A transformer's low-voltage coil needs backing from the core at 45 degrees, between the limb's flat sides. This part gives it, once in each quarter of the limb.

- Datum: the limb's axis, x along the steel strips' width. The limb is stepped; in one quarter its outer corners are at (x, y) = (150, 39), (140, 66), (125, 91), (107.5, 112), (85, 130) and (55, 145) mm.
- A paper cylinder of 158 mm inside radius and 646 mm height surrounds it. Outside that, a duct strip 12 mm wide at 45 degrees carries the coil's push.
- Short-circuit load: the coil is squeezed inward, at an estimated 30 MPa of hoop stress.
- Fitted from above with the coil in place; the gap varies from limb to limb.
- Immersed in oil, up to 90 °C.
- Twelve to a transformer, 1,800 a year.

The limb has no face at 45 degrees, only steps, so the first choice is which step to fill. The inner corner at (107.5, 91) lies at 40 degrees. A wedge there meets the cylinder from about 35 to 47 degrees, which takes in practically the whole duct strip. The next step, at 53 degrees, lies too far round.

The section is a right angle with legs of 24.1 and 27.5 mm, closed by three flats that follow the cylinder at a radius of 160 mm. Both legs bear on steel, so an inward push seats the wedge in its corner and can't slide it round the limb.

The legs differ, so neighbouring quarters need mirrored sections. Turning the wedge end for end gives the mirror image, and one part serves all four.

It is dried beech, sawn from planed strip, because it can be planed to each gap and driven in. It runs the cylinder's full 646 mm.

The flats lie 2 mm outside the cylinder's nominal inside, as stock for the plane. A wedge cut to 158 mm would just fill the nominal gap: it would have nothing to plane off, and would sit loose in a larger gap. Planed to the nominal gap, the legs are 21.7 and 24.8 mm.

The wedge is made with square ends, and a square end would catch on the paper cylinder as it is driven in. Once it is planed to its gap, the flats are therefore tapered by 2 mm over the last 10 mm of the end that goes in first, which stand out past the coil, so that its whole height keeps its backing; that is done at fitting, as half the wedges are turned end for end.

The model, in CadQuery:

```python
"""Step wedge."""

from math import sqrt
import cadquery as cq

PACKETS = [(300, 78), (280, 132), (250, 182), (215, 224), (170, 260), (110, 290)]  # strip width, stack over it: a 310 circle
DISCS, DISC_H, DISC_DUCT, TAP_BREAK = 14, 18, 4, 18  # double discs in each half of an HV coil; the tap switch bridges the break between the halves
DISC_PITCH = DISC_H + DISC_DUCT
HALF_H = DISCS * DISC_PITCH - DISC_DUCT
COIL_H = 2 * HALF_H + TAP_BREAK
FORMER_OVER = 10  # past the coil at each end; the end that goes in first is tapered over this length at fitting
FORMER_H = COIL_H + 2 * FORMER_OVER
FORMER_R, WEDGE_STOCK = 158, 2  # the stock is planed off the three flats to suit each gap


def on_former(across):
    return sqrt((FORMER_R + WEDGE_STOCK) ** 2 - across**2), across


def step_wedge_outline():
    """Fills the step of the limb that lies under the duct strip at 45 degrees."""
    x, y = PACKETS[3][0] / 2, PACKETS[2][1] / 2
    top = on_former(x)[0]
    return [(x, y), *[on_former(y + (top - y) * k / 3) for k in range(4)]]


result = cq.Workplane("XY").polyline(step_wedge_outline()).close().extrude(FORMER_H)
```
